When our android talks, people look into its mouth. Below the upper teeth they should see lower teeth and a tongue, not machinery. Please design that lower half; it rides on the jaw, which opens 15°.

Datum: the closed lips' line, at the front of the teeth on the centre plane, with y to the rear. The teeth are a bought acrylic row, 30 mm wide, 6 mm tall and 2.5 mm thick, curved to a 48 mm radius in front. Their edges stand 0.3 mm below the datum. The jaw offers a flat ledge 10 mm below the datum, about 3 to 4 mm deep behind the front of the teeth. The upper half of the mouth ends 0.4 mm above the datum. Levers for the mouth's corners begin at x = ±18. The jaw turns about an axis 71.5 mm behind the datum and 24 mm above it.

There's no load but its own weight and quick starts. 100 a year.

It is scenery that must stay light and in place, so I print it in dark red ABS and leave it unpainted. Epoxy holds it to the jaw's ledge, with 0.2 mm allowed for the bond.

The piece is a shallow cup, 32 mm wide, which stays 2 mm inside the levers. Its rim stands 0.4 mm below the lips' line, so 0.8 mm remains to the upper half when the mouth shuts. Walls 2 mm thick at the sides and back hide the mechanism only while the mouth is shut. At 15° the back rim drops 11.6 mm, which leaves a gap of 12.4 mm below the upper half, and machinery would show through it. So a screen of black cloth, 0.2 mm thick, joins the two halves at the sides and back. It is glued round their outsides in a band 3 mm high along each rim, which I ask the upper half's designer to keep bare. Between the rims 20 mm of cloth is free, as they part by up to 19 mm. A pressed crease makes the slack fold down outside this half when the mouth shuts; three layers of cloth then take 0.6 mm of the 2 mm beside the levers. The cloth is glued on first, and both halves go in together from the front.

The front is left open for the teeth. They stand on a 3.4 mm floor and follow the same curve, with 0.1 mm for glue where their ends meet the side walls. The floor runs 0.4 mm ahead of them.

The tongue is a solid pad, 20 mm wide and 13.5 mm long, that rises 3.4 mm from the floor. Its upper edge is chamfered 1.5 mm so that it looks soft. It starts 6 mm behind the front of the teeth, clear of their backs.

CAD program (CadQuery, mm):

```python
"""Mouth floor, in the robot's coordinates: the brief's datum lies at (0, -63.5, 1554), with z up and y to the rear."""

import math
import cadquery as cq

MOUTH_Z = 1554
TEETH, TOOTH_T, TOOTH_HEIGHT = (0, 6, 11, 15), 2.5, 6  # x of the gaps between them
MOUTH_ARCH, MOUTH_WALL, MOUTH_BACK = (-63.5, 48), 2, -40  # front and radius of the teeth
CHIN = (26, 1527, 1544)  # half width, from and to


def oblong(u0, u1, v0, v1, radius, start, end):
    """A block with rounded upright edges, between two levels."""
    return (
        cq.Workplane("XY", origin=((u0 + u1) / 2, (v0 + v1) / 2, start))
        .rect(u1 - u0, v1 - v0)
        .extrude(end - start)
        .edges("|Z")
        .fillet(radius)
    )


def arch(level):
    """A workplane centred on the line of the teeth, seen from above."""
    front, radius = MOUTH_ARCH
    return cq.Workplane("XY", origin=(0, front + radius, level))


def mouth_cup(lip, base):
    """Half of the mouth's hollow, open toward the lips; the teeth are glued along its front."""
    gum, width = MOUTH_Z + math.copysign(0.4 + TOOTH_HEIGHT, base - lip), TEETH[-1] + 1
    radius = MOUTH_ARCH[1]
    hollow = oblong(MOUTH_WALL - width, width - MOUTH_WALL, -100, MOUTH_BACK - MOUTH_WALL, 8 - MOUTH_WALL, lip, gum)
    teeth = arch(lip).circle(radius + 1).circle(radius - TOOTH_T - 0.1).extrude(gum - lip)
    return (
        oblong(-width, width, -100, MOUTH_BACK, 8, lip, base)
        .intersect(arch(lip).circle(radius + 0.4).extrude(base - lip))
        .cut(hollow)
        .cut(teeth)
    )


cup = mouth_cup(MOUTH_Z - 0.4, CHIN[2] + 0.2)  # a cloth screen is glued round the outside of its sides and back, along the rim
tongue = (
    oblong(-10, 10, MOUTH_ARCH[0] + 6, MOUTH_BACK - 4, 6, CHIN[2] + 1, MOUTH_Z - 3)
    .faces(">Z")
    .edges()
    .chamfer(1.5)
)

result = cup.union(tongue)
```
